- Turns the snap of a detent wheel into the stroke of a switch's contact carrier.
- Datum: shaft axis; angles anticlockwise from +x, seen from the front; depth behind the housing's thrust pads. ON is clockwise.
- Carrier: pairs of 4.5 mm pins at 0° and 180°, radius 11.3 to 13.9, with 4.3 mm between the pins of a pair. In OFF the gap starts 0.4 in front of the pads' plane. The pins must move back 4.8 mm: 3.5 nearly free, then 1.3 against 28 to 42 N. The return must be forced.
- Detent wheel: turns 90°. Two dogs, radius 6.4 to 8.6, reach 5.8 deep; in OFF they span 22 to 73° and the opposite. It snaps past its crest at 53° from OFF, and little carrier motion may come before that.
- Stops for 60° of cam travel: faces at 141° in OFF and 62° in ON, and the opposite, radius 13.9 to 16.5.
- Rear bearing: a 17.3 mm boss, from 6.1 to 9.1 deep.
- Thrust pads: four, outside radius 11.4, up to 12.5 left and right of the axis and 3.1 to 8.8 above and below it.
- Take-up spring inside the dogs: coils up to radius 5.7; its outer leg reaches radius 8.5 beside a dog, 1.3 to 2.5 deep.
- Greased, 100,000 a year.

The wheel turns 90° but the cam only 60°, so 30° of lost motion belongs between them. Two inner ribs, 99° wide, leave exactly that beside the wheel's 51° dogs. The carrier then rests for most of the way to the crest.

I mould the cam in acetal, since the pins slide on it under load. Two tracks, half a turn apart, drive both pairs of pins. Each is 3.9 mm thick at its ends and stands on a drum of 10.8 mm radius. The rear faces close the contacts: flat at first, then steep, about 39°, over the free stroke, and about 20° at the end, where the springs push hardest. The front faces force the carrier forward again. Both end in a dwell, so the springs can't turn the cam in ON.

Rims in front run on the housing's pads, with 0.4 mm lead-ins where they meet them. Ears of 15.5 mm radius meet the stops.

The tool's parting line dips along each track, so the halves draw straight.

The model, in CadQuery:

```python
"""Cam. The rear faces of two tracks shut the contacts; their front faces force them open.

Drawn in OFF. Z runs forward along the shaft; the plane of the housing's thrust pads lies at Z = -14.9 (CAM_FRONT).
"""

import math

import cadquery as cq

DRAFT = 0.6
PLAY = 0.2
CAM_PLAY = 30
REAR_DOG = (22, 73)
DOG_R = (6.4, 8.6)
DOG_Z = (-17.6, -20.7)
DETENT_BACK = -14.7
CAM_FRONT, DRUM_R, DRUM_BORE, TRACK_R, TRACK_T = DETENT_BACK - PLAY, 10.8, 17.6, 13.5, 3.9
TRACK_Z = CAM_FRONT - TRACK_T / 2
STROKE = 4.8
TRACK = [(-3.5, 0, 0), (13, 0, 0), (21, 1.35, 0), (32, 3.25, 1.9), (43.5, STROKE, 3.8), (50, STROKE, 4.3), (56.5, STROKE, STROKE), (68, STROKE, STROKE)]
THRUST_RIM = (75, 150)
THRUST_T = 2.6
EAR = (122, 141)
EAR_R = 15.5
LEAD_L, LEAD_H = 1, 0.4
COVER_FRONT = -24
SEAM = -26


def polar(radius, angle):
    """The point at this radius and angle about the shaft."""
    return radius * math.cos(math.radians(angle)), radius * math.sin(math.radians(angle))


def track_section(angle, front, rear):
    """The outline of a track in the plane through the shaft at this angle."""
    inner, outer = polar(DRUM_R - 1, angle), polar(TRACK_R + 1, angle)
    top, bottom = CAM_FRONT - front, CAM_FRONT - TRACK_T - rear
    points = [(*inner, bottom), (*outer, bottom), (*outer, top), (*inner, top)]
    return cq.Wire.makePolygon([cq.Vector(*p) for p in points], close=True)


def sectors(radii, angles, start, end, taper=0):
    """Two opposite sectors of a ring about the shaft."""
    inner, outer = radii
    first, last = angles
    middle = (first + last) / 2
    sector = (
        cq.Workplane("XY", origin=(0, 0, start))
        .moveTo(*polar(inner, first))
        .lineTo(*polar(outer, first))
        .threePointArc(polar(outer, middle), polar(outer, last))
        .lineTo(*polar(inner, last))
        .threePointArc(polar(inner, middle), polar(inner, first))
        .close()
        .extrude(end - start, taper=taper)
    )
    return sector.union(sector.rotate((0, 0, 0), (0, 0, 1), 180))


rim = COVER_FRONT + PLAY
lean = math.tan(math.radians(DRAFT))
bore_r = DRUM_BORE / 2

# the drum narrows and its bore widens towards both ends
cam = (
    cq.Workplane("XZ")
    .polyline([
        (DRUM_R, TRACK_Z),
        (DRUM_R - (CAM_FRONT - TRACK_Z) * lean, CAM_FRONT),
        (bore_r + (CAM_FRONT - DOG_Z[0]) * lean, CAM_FRONT),
        (bore_r, DOG_Z[0]),
        (bore_r + (DOG_Z[0] - rim) * lean, rim),
        (DRUM_R - (TRACK_Z - rim) * lean, rim),
    ])
    .close()
    .revolve(360, (0, 0, 0), (0, 1, 0))
)

envelope = cq.Workplane("XY").circle(TRACK_R).extrude(SEAM)
for start in (0, 180):
    sections = [track_section(start + angle, front, rear) for angle, front, rear in TRACK]
    track = cq.Workplane(obj=cq.Solid.makeLoft(sections, True))
    cam = cam.union(track.intersect(envelope))

cam = cam.union(sectors((DRUM_R - 1, TRACK_R), THRUST_RIM, CAM_FRONT, CAM_FRONT - THRUST_T))  # the springs keep it on the housing's pads
cam = cam.union(sectors((DRUM_R - 1, EAR_R), EAR, CAM_FRONT, CAM_FRONT - THRUST_T))  # stops it in OFF and in ON

lead = (
    cq.Workplane("YZ", origin=(DRUM_R, 0, 0))
    .polyline([(-LEAD_L, CAM_FRONT), (0, CAM_FRONT - LEAD_H), (LEAD_L, CAM_FRONT)])
    .close()
    .extrude(EAR_R - DRUM_R)
)
for angle in (TRACK[0][0], *THRUST_RIM):  # these ends run onto the pads, also when the cam tilts in its play
    for start in (0, 180):
        cam = cam.cut(lead.rotate((0, 0, 0), (0, 0, 1), start + angle))

cam = cam.union(sectors((DOG_R[0], DRUM_R - 1), (REAR_DOG[1], REAR_DOG[0] + 180 - CAM_PLAY), *DOG_Z, taper=DRAFT))  # the detent wheel's dogs meet these ribs

result = cam
```
